The lower thigh of a gait trainer is a box of two side plates and two rails, with the knee's drive in front. This is the right plate. Positions are x forward and y up from the knee axis; depths are from the leg's plane.

- Rails: 36.2 mm wide, centred at x = ±18; M5 screws at y = 44, 96 and 165; 5 mm dowels at 62 and 191.
- Knee bearing 20 × 42 × 12, inner face at depth 14.
- Drive bush, 12 mm outside, at (48, 194); it takes 1.1 kN along the thigh.
- The drive's ball nut has a flange 40 mm across. It travels between y = 72 and 160, on a line 43 to 52 mm forward.
- Stop post's 8 mm spigot at (7, -37); switches M5x0.5 at (29, -45) and (35, -55).
- Sensor board on M3 at (0, ±29); cover standoffs, M4, at (0, 62) and (0, 172).
- Cuff saddle: four M5 screws on a 30 mm square about (0, 126).

The year's need is 200.

Knee bearing, drive bush and stop post set the joint's geometry, so all three bores are milled into one 6061 plate, 8 mm thick, and four dowels fix it to the rails.

The outline follows the drive. The ball nut's flange reaches 20 mm from the leg's plane, while the plate's inner face lies at 18.1, so a straight-sided plate would be struck. The front edge is held back to 24 mm, level with the rail. At the top an ear reaches out to 61 mm for the drive bush. With 1.1 kN acting 24 mm ahead of the ear's root, about 40 mm high, the stress is 26,400 / 2,130 = 12 MPa.

The bearing sits deeper than the plate, so a 52 mm boss stands inward round it, with a 1.5 mm lip as shoulder. Below the knee the plate narrows to a toe that carries the stop post and switches.

CAD program (build123d, mm):

```python
"""Right thigh plate. The plate on the right of each thigh; the origin is the knee axis."""

import math
from build123d import *

TRUNNION_BUSH_D = 12
PIVOT = {"hip": (-293, -38), "knee": (48, 194)}  # on the upper link, from the joint's axis
BEARING = {"hip": (25, 47, 12, 32), "knee": (20, 42, 12, 27)}  # 6005 and 6004: bore, outside, width, inner ring
HUB_W = {"hip": 41, "knee": 28}  # over the link's bosses
PLATE_Z = {"hip": (32, 42), "knee": (18.1, 26.1)}
BOSS_R, SHOULDER = {"hip": 29, "knee": 26}, 1.5
BOARD_SCREW = 29
BOARD_WAY = {"hip": (-1, 0), "knee": (0, 1)}
SWITCH_D = 5
SWITCH_RADII, SWITCH_ANGLE = {"hip": (33, 43), "knee": (54, 65)}, {"hip": 106, "knee": -57}  # two channels over one cam of the lower link
STOP_AT = {"hip": (46, 197), "knee": (38, -80)}  # radius and angle of the one post that ends both ways
STOP_POST = {"hip": (12, 10), "knee": (10, 8)}
THIGH_FRAME, RAIL_T = 48, 12  # from here on heights are from the knee axis
RAIL_SCREWS, RAIL_DOWELS, RAIL_DOWEL = (44, 96, 165), (62, 191), (5, 50)
THIGH_PLATE = [(61, 206, 12), (-24, 202, 17), (-24, 16, 9), (-29, 0, 26), (-15, -46, 14), (14, -49, 20), (37, -67, 8), (48, -53, 8), (29, -18, 30), (29, 8, 30), (24, 24, 30),
               (24, 161, 20), (61, 182, 14)]  # it clears the ball nut's flange, however that is turned
STANDOFFS = (62, 172)
CUFF_Y = {"thigh": 126, "upper": -134, "lower": -297}
SADDLE_SCREW = 15
PITCH = {3: 0.5, 4: 0.7, 5: 0.8, 6: 1, 8: 1.25, 10: 1.5, 12: 1.75, 14: 2}
TAP_DRILL = {3: 2.5, 4: 3.3, 5: 4.2, 6: 5, 8: 6.8, 10: 8.5, 12: 10.2, 14: 12}
CLEAR = {3: 3.4, 4: 4.5, 5: 5.5, 6: 6.6, 8: 9, 10: 11, 14: 14.5}
LEAD_IN = 0.5
DOWEL_PLAY = 0.02
PRESS = 0.02
UP, DOWN = (Align.CENTER, Align.CENTER, Align.MIN), (Align.CENTER, Align.CENTER, Align.MAX)
Z = Vector(0, 0, 1)


def spots(way, *points):
    """Places on a face, each with its z pointing out of the work."""
    return [Location(Plane(point, z_dir=way)) for point in points]


def polar(radius, angle):
    return radius * math.cos(math.radians(angle)), radius * math.sin(math.radians(angle))


def outline(corners, inset=0):
    """A face inside corners (x, y, radius), taken anticlockwise; inset moves a fully rounded outline inward."""
    turns = []
    for before, (x, y, radius), after in zip(corners[-1:] + corners[:-1], corners, corners[1:] + corners[:1]):
        here = Vector(x, y)
        a, b = (here - Vector(*before[:2])).normalized(), (Vector(*after[:2]) - here).normalized()
        run = radius * math.tan(math.radians(a.get_angle(b)) / 2)
        turns.append((here - a * run + Z.cross(a) * inset, a, here + b * run + Z.cross(b) * inset, radius))
    edges = []
    for (start, way, end, radius), (following, *_) in zip(turns, turns[1:] + turns[:1]):
        if radius:
            edges.append(Edge.make_tangent_arc(start, way, end))
        edges.append(Edge.make_line(end, following))
    return Face(Wire(edges))


def slab(corners, start, end, plane=Plane.XY, mode=Mode.ADD):
    extrude(plane.offset(start) * outline(corners), amount=end - start, dir=plane.z_dir, mode=mode)


def boss(at, d, start, end, mode=Mode.ADD):
    with Locations((*at, start)):
        Cylinder(d / 2, end - start, align=UP, mode=mode)


def drill(places, d, depth):
    with Locations(*places):
        Cylinder(d / 2, depth, align=DOWN, mode=Mode.SUBTRACT)


def countersink(places, d, wide):
    with Locations(*places):
        Cone(d / 2, wide / 2, (wide - d) / 2, align=DOWN, mode=Mode.SUBTRACT)


def seat(places, d, depth):
    """A bore that fits, with its lead-in."""
    drill(places, d, depth)
    countersink(places, d, d + 2 * LEAD_IN)


def tap(places, d, depth):
    """A blind thread, drilled three pitches deeper."""
    drill(places, d, depth)
    drill(places, TAP_DRILL[d], depth + 3 * PITCH[d])


BOARD_HOLES = {joint: [(s * BOARD_SCREW * a, s * BOARD_SCREW * b) for s in (-1, 1)] for joint, (a, b) in BOARD_WAY.items()}
TRUNNION_Z = PLATE_Z["knee"][0]
SWITCHES = {joint: [polar(radius, SWITCH_ANGLE[joint]) for radius in radii] for joint, radii in SWITCH_RADII.items()}


def joint_features(joint):
    """Bearing boss and seat, bores for trunnion and stop post, and the threads for board and switches in a side plate that lies on +z."""
    (_, outside, *_), (inner, outer), floor = BEARING[joint], PLATE_Z[joint], HUB_W[joint] / 2
    boss((0, 0), 2 * BOSS_R[joint], floor - SHOULDER, inner)
    seat(spots(Z, (0, 0, outer)), outside - PRESS, outer - floor)
    drill(spots(Z, (0, 0, outer)), outside - 6, outer)
    seat(spots(-Z, (*PIVOT[joint], TRUNNION_Z)), TRUNNION_BUSH_D, outer - TRUNNION_Z)
    seat(spots(-Z, (*polar(*STOP_AT[joint]), inner)), STOP_POST[joint][1], outer - inner)
    drill(spots(Z, *[(a, b, outer) for a, b in SWITCHES[joint]]), SWITCH_D, outer - inner)  # M5x0.5
    tap(spots(Z, *[(a, b, outer) for a, b in BOARD_HOLES[joint]]), 3, 5.2)


RAIL_X = (THIGH_FRAME - RAIL_T) / 2
RAIL_HOLES, RAIL_PINS = ([(s * RAIL_X, y) for s in (-1, 1) for y in heights] for heights in (RAIL_SCREWS, RAIL_DOWELS))
SADDLE_HOLES = [(a * SADDLE_SCREW, b * SADDLE_SCREW) for a in (-1, 1) for b in (-1, 1)]

inner, outer = PLATE_Z["knee"]
with BuildPart() as part:
    slab(THIGH_PLATE, inner, outer)
    joint_features("knee")
    drill(spots(Z, *[(a, b, outer) for a, b in RAIL_HOLES]), CLEAR[5], outer - inner)
    seat(spots(-Z, *[(a, b, inner) for a, b in RAIL_PINS]), RAIL_DOWEL[0] + DOWEL_PLAY, outer - inner)
    drill(spots(Z, *[(a, CUFF_Y["thigh"] + b, outer) for a, b in SADDLE_HOLES]), 5, outer - inner)
    drill(spots(Z, *[(0, y, outer) for y in STANDOFFS]), 4, outer - inner)

result = part.part
```
